Needed 25 times a year, this block ties the lower housing of a robot's outer arm to its elbow bearing. Taking the elbow's upright axis and the block's mid-height as datum, the housing offers a flat wall 110 mm away, 12 mm thick, 60 mm wide and reaching from -45 to +49 mm, which can be drilled and threaded to suit but reached with a key only from the elbow's side; a 25 mm pin enters from below by 45 mm, with an M8 screw that goes 14 mm further. The block swings ±125° in a fork 82 mm high, whose back is a wedge with a 20 mm wide nose 42 mm from the axis and flanks at 45°, and the pin pulls along the arm with 6.9 kN, 60 mm below mid-height.

The pull acts below the block, so it also tries to peel the end face off the wall. About the upper edge the moment is 6.9 x 100 = 690 N m, which puts roughly 5.2 kN into each of the two lower screws. Four M8 carry that, and two 6 mm dowels at ±33 mm locate the joint.

I mill the link from 6061-T6, 80 mm high to leave 1 mm at each jaw. At 50 mm wide it passes the wedge's corner by 3.7 mm at the end of its swing.

Two pockets in each side save weight and leave a 14 mm web with a 10 mm rib between them. They also give access to the screws. These lean outward by 15°, so a straight key reaches each head through its pocket. The pin's bore is 46 mm deep and ends in the M8 thread.

CAD program (CadQuery, mm):

```python
"""Elbow link."""

import math
import cadquery as cq

PITCH = {3: 0.5, 4: 0.7, 5: 0.8, 6: 1, 8: 1.25, 10: 1.5, 16: 1.5}
TAP_DRILL = {3: 2.5, 4: 3.3, 5: 4.2, 6: 5, 8: 6.8, 10: 8.5, 16: 14.5}
CLEARANCE = {3: 3.4, 4: 4.5, 5: 5.5, 6: 6.6, 8: 9, 10: 11}
COUNTERBORE = {4: 8, 5: 9.5, 6: 11, 8: 14, 10: 18}
DRILL_POINT = 140
DOWEL_D, HEAVY_DOWEL_D = 6, 10
DOWEL_TIGHT, HEAVY_DOWEL_TIGHT = 5.98, 9.97  # undersize reamers, for dowels that only their fit keeps in
DOWEL_DRILL = {DOWEL_TIGHT: 5.85, DOWEL_D: 5.85, HEAVY_DOWEL_TIGHT: 9.85, HEAVY_DOWEL_D: 9.85}
DOWEL_DEPTH = {DOWEL_TIGHT: 11, DOWEL_D: 11, HEAVY_DOWEL_TIGHT: 16, HEAVY_DOWEL_D: 16}
LEAD_IN = 0.5
PIN_D = 25
PIN_L = 45
POCKET_CHAMFER, POCKET_FLOOR_R = 1.5, 3
RIB_H, RIB_W, RIB_TAIL, RIB_L = 80, 50, 27, 110
RIB_POCKET_X, RIB_POCKET_H, RIB_RIB, RIB_WEB, RIB_POCKET_R = (-94, -15), 30, 10, 14, 10
RIB_SPLAY, RIB_GRIP = 15, 13  # the link's screws lean outward, so that a straight driver reaches them through its pockets
UP, DOWN, FRONT, FAR = (0, 0, 1), (0, 0, -1), (-1, 0, 0), (0, 1, 0)


def polar(radius, angle, x=0):
    return x + radius * math.cos(math.radians(angle)), radius * math.sin(math.radians(angle))


def pairs(y, *heights):
    """(y, z) on a cross face, left and right at each height."""
    return [(side * y, z) for z in heights for side in (-1, 1)]


RIB_SCREWS, RIB_DOWELS = pairs(11, -20, 20), [(0, -33), (0, 33)]


def hole(body, places, *steps):
    """Cuts a round hole, given as (diameter, depth) from its mouth inward."""
    outline = [(0, 0), *[(d / 2, -depth) for d, depth in steps]]
    if steps[-1][0]:
        outline.append((0, -steps[-1][1]))
    tool = cq.Workplane("XZ").polyline(outline).close().revolve(360, (0, 0, 0), (0, 1, 0)).val()
    for place in places:
        body = body.cut(cq.Workplane(obj=tool.moved(place.location)))
    return body


def point_of(d):
    return d / 2 / math.tan(math.radians(DRILL_POINT / 2))


def seat(body, places, d, depth):
    """A bore with a lead-in."""
    return hole(body, places, (d + 2 * LEAD_IN, 0), (d, LEAD_IN), (d, depth))


def counterbore(body, places, size, sunk, depth):
    return hole(
        body, places, (COUNTERBORE[size], 0), (COUNTERBORE[size], sunk), (CLEARANCE[size], sunk), (CLEARANCE[size], depth)
    )


def tap(body, places, size, grip):
    """A blind thread for a screw that enters by grip."""
    thread, drilled, core = grip + 2 * PITCH[size], grip + 4 * PITCH[size], TAP_DRILL[size]
    return hole(body, places, (size, 0), (size, thread), (core, thread), (core, drilled), (0, drilled + point_of(core)))


def dowel_hole(body, places, d=DOWEL_D):
    core, reamed = DOWEL_DRILL[d], DOWEL_DEPTH[d]
    return hole(body, places, (d, 0), (d, reamed), (core, reamed), (core, reamed + 1), (0, reamed + 1 + point_of(core)))


def rib_screws(x, along):
    """Places on the axes of the elbow link's screws, along from the link's end face at x."""
    places = []
    for y, z in RIB_SCREWS:
        way = cq.Vector(*polar(1, math.copysign(RIB_SPLAY, y)), 0)
        places.append(cq.Plane(cq.Vector(x, y, z) + way * along, UP, way))
    return places


def rounded(length, height, radius):
    return cq.Sketch().rect(length, height).vertices().fillet(radius)


def side_pocket(length, height, radius, depth):
    """A link's side pocket, from the side face at y = 0 inward: a chamfered rim and a rounded floor."""
    c = POCKET_CHAMFER
    rim = cq.Workplane("XZ").placeSketch(rounded(length + 2 * c, height + 2 * c, radius + c)).extrude(-c, taper=45)
    return (
        cq.Workplane("XZ")
        .placeSketch(rounded(length, height, radius))
        .extrude(-depth)
        .faces(">Y")
        .edges()
        .fillet(POCKET_FLOOR_R)
        .union(rim)
    )


def rib_pockets(body, width, span, height, rib, web, radius):
    """Two pockets in each side of a link, a rib between them and a web behind them."""
    pocket = side_pocket(span[1] - span[0], height, radius, (width - web) / 2)
    for side in (-1, 1):
        near = pocket.translate((sum(span) / 2, -width / 2, side * (rib + height) / 2))
        body = body.cut(near).cut(near.mirror("XZ"))
    return body


def link_plan(width, tail, length):
    flat = math.sqrt(tail**2 - (width / 2) ** 2)
    return (
        cq.Workplane("XY")
        .moveTo(-length, -width / 2)
        .lineTo(flat, -width / 2)
        .threePointArc((tail, 0), (flat, width / 2))
        .lineTo(-length, width / 2)
        .close()
    )


link = link_plan(RIB_W, RIB_TAIL, RIB_L).extrude(RIB_H / 2, both=True)
link = rib_pockets(link, RIB_W, RIB_POCKET_X, RIB_POCKET_H, RIB_RIB, RIB_WEB, RIB_POCKET_R)
link = counterbore(link, rib_screws(-RIB_L, 2 * RIB_GRIP), 8, RIB_GRIP, 3 * RIB_GRIP)
link = dowel_hole(link, [cq.Plane((-RIB_L, y, z), FAR, FRONT) for y, z in RIB_DOWELS])
link = seat(link, [cq.Plane((0, 0, -RIB_H / 2), FAR, DOWN)], PIN_D, PIN_L + 1)
link = tap(link, [cq.Plane((0, 0, PIN_L + 1 - RIB_H / 2), FAR, DOWN)], 8, 13)

result = link
```
